We need the service door for a small control cabinet made of 1.5 mm sheet. It lies flush in an opening 264 wide and 500 high with 3 mm corner radii. Measure from the middle of the opening's lower edge.

- Two lift-off hinges are welded to the left edge, seen from outside, at 105 and 387 up.
- Two magnets behind the right edge hold it shut.
- A bow handle, M4 at 80 centres, sits on the centre line at mid-height.
- Two upright steel angles stiffen it from behind, each with M4 screws 95 off centre, at 13 and 483 up.

The load is only a hand's pull. All behind it is under 30 V. It opens through 180 degrees, indoors, and is opened often by bare hands. 60 a year.

Magnets hold this door and hinges are welded to it, so it is steel. I use 1.5 mm DC01, the cabinet's own thickness, so both faces lie flush.

The separate angles give the stiffness, so the door can stay a flat sheet without folded edges. That leaves one laser-cut blank of 261 x 497 mm. It has a 1.5 mm gap all round, which the hinges' play and the powder coat can use up without rubbing. The corners are rounded 2 mm. It weighs about 1.5 kg, little for two small hinges.

Six 4.5 mm holes take the M4 screws of angles and handle. The handle's pair sits at 210 and 290 up.

Hands hold the door by its edges when it is lifted off, so the outline is chamfered 0.3 mm on both faces. It is coated after the hinge halves are welded on, with their bores masked.

The part in build123d (millimetres):

```python
"""Door. x = 0 is its outer face; z = 0 lies 85 below the opening's lower edge, so heights here are 85 more than in the brief."""

from build123d import *

LEFT, RIGHT = SIDES = (-1, 1)
X = Vector(1, 0, 0)
CUT = Mode.SUBTRACT
ON_BASE = (Align.CENTER, Align.CENTER, Align.MIN)


def grid(along, across, at=(0, 0)):
    """The corners of a rectangle."""
    return [(at[0] + i * along / 2, at[1] + j * across / 2) for j in SIDES for i in SIDES]


CLEAR = {3: 3.4, 4: 4.5, 5: 5.5, 6: 6.6, 8: 9}
EDGE_BREAK = 0.3  # on cut edges that a hand meets
CAB_T = 1.5
DOOR_HALF = 132
DOOR_Z = (85, 585)
DOOR_GAP = 1.5
DOOR_SCREWS = grid(190, 470, (0, 333))
HANDLE_Z, HANDLE_PITCH = 335, 80


def pegs(d, points, way, length, mode=Mode.ADD):
    with Locations([Plane(p, z_dir=way) for p in points]):
        Cylinder(d / 2, length, align=ON_BASE, mode=mode)


def holes(d, points, way, depth):
    pegs(d, points, way, depth, CUT)


def break_edges(sheet, t, size, only=lambda edge: True):
    """Chamfers the outline and the cut-outs of a sheet on both faces. A size of 0 leaves it as it comes off the laser."""
    if not size:
        return
    normals = {}
    for face in sheet.faces():
        for edge in face.edges().filter_by(lambda e: e.length > 1.2 * t and not e.is_closed):
            normals.setdefault(edge, []).append(face.normal_at(edge @ 0.5))
    chamfer([edge for edge, (a, b) in normals.items() if a.dot(b) < 0.9 and only(edge)], size)


def at_x(x, points):
    return [(x, y, z) for y, z in points]


def panes(size, points, plane=Plane.XY, radius=0):
    """Rectangles about the points, with round corners if a radius is given."""
    with BuildSketch(plane) as sketch:
        with Locations(points):
            RectangleRounded(*size[:2], radius) if radius else Rectangle(*size[:2])
    return sketch.sketch


DOOR_MIDDLE, DOOR_HEIGHT = sum(DOOR_Z) / 2, DOOR_Z[1] - DOOR_Z[0]
HANDLE_SCREWS = [(0, HANDLE_Z + side * HANDLE_PITCH / 2) for side in SIDES]
edge = EDGE_BREAK

with BuildPart() as door:
    extrude(panes((2 * (DOOR_HALF - DOOR_GAP), DOOR_HEIGHT - 2 * DOOR_GAP), [(0, DOOR_MIDDLE)], Plane.YZ, 2), CAB_T)
    holes(CLEAR[4], at_x(0, DOOR_SCREWS + HANDLE_SCREWS), X, CAB_T)
    break_edges(door.part, CAB_T, edge)

result = door.part
```
